The brush head of a washing robot needs a backbone. It holds a 1.1 m brush at its two ends and hangs from two hinge lugs.

All positions run from mid-length. The end plates bolt on at ±550 mm with two M5 screws each, 20 mm apart vertically. The hinge lugs sit on the rear face at ±275.5, each with four M5 screws on 40 × 20 mm and a 4 mm dowel in the middle. Also on the rear: a stop at ±29 and spray supports at ±215, with screws 20 mm apart vertically. A motor cover fixes on top at −390 and −520, and corner brackets on the front at ±514. Depots will want to shift or replace these.

Caked dirt can push one brush end back with 60 N. The beam lives in water. We build 200 heads a year.

Twenty M5 screws land on three faces, and the depots want to move things. Slotted profile gives all of them a thread without drilling, so I saw a 1,100 mm length of stock 20 × 40 in 6063 and anodise it. It stands 40 mm high, with its two slots 20 mm apart on the rear face, which suits every screw pair.

The push bends it in its weak direction. From lug to end is 275 mm, so 60 N makes 16.5 N m. I estimate the section modulus at 1,300 mm³, which gives about 13 MPa. The end moves roughly 1.5 mm, which bristles don't notice.

The profile's two cores are tapped M5, 18 mm deep, for the end plates. The only other holes are two of 4.1 mm for the lugs' dowels. Slot nuts hold by friction alone, and a hinge shouldn't depend on that.

The model, in CadQuery:

```python
"""Head beam. z runs along it from mid-length, and the brief's minus positions lie toward +z; y points up, and the rear face is at +x."""

import cadquery as cq

PROFILE_W, PROFILE_H, CORE_D, ROW = 20, 40, 4.2, 10
SLOT = [(3.1, 0), (3.1, 1.8), (5.5, 1.8), (5.5, 3.4), (2.8, 6.1)]  # half width, depth
DOWEL_D = 4
BEAM_HALF = 550
LUG_Y = 263
LUG_T = 12
LUG_GAP = 0.5
HEAD_LUG_Y = LUG_Y + LUG_T + LUG_GAP
SIDES = (-1, 1)
END_THREAD, END_THREAD_DEPTH = 5, 18


def profile_corners():
    """Outside and middle void of the 20 x 40 profile."""
    w, h = PROFILE_W / 2, PROFILE_H / 2
    slot = [(-a, d) for a, d in SLOT] + SLOT[::-1]
    half = [(w, -h), *((w - d, row + a) for row in (-ROW, ROW) for a, d in slot), (w, h), *((-a, h - d) for a, d in slot)]
    (_, lip), (wide, _), (floor, deep) = SLOT[1], SLOT[2], SLOT[4]
    web = ROW - wide - lip
    void = [(floor, -deep), (floor + deep - web, -web), (w - lip, -web), (w - lip, web), (floor + deep - web, web), (floor, deep)]
    return half + [(-x, -y) for x, y in half], void + [(-x, -y) for x, y in void]


outside, void = profile_corners()
cores = [(0, k * ROW) for k in SIDES]

beam = (
    cq.Workplane("XY", origin=(0, 0, -BEAM_HALF))
    .polyline(outside).close()
    .polyline(void).close()
    .pushPoints(cores).circle(CORE_D / 2)
    .extrude(2 * BEAM_HALF)
)

# the profile's cores serve as the tapping holes
for end in ("<Z", ">Z"):
    beam = (
        beam.faces(end).workplane(origin=(0, 0, 0))
        .pushPoints(cores)
        .hole(END_THREAD, END_THREAD_DEPTH)
    )

# dowel holes through the lip of the rear face
dowel_holes = (
    cq.Workplane("YZ", origin=(PROFILE_W / 2, 0, 0))
    .pushPoints([(0, s * HEAD_LUG_Y) for s in SIDES])
    .circle((DOWEL_D + 0.1) / 2)
    .extrude(-SLOT[1][1])
)

result = beam.cut(dowel_holes)
```
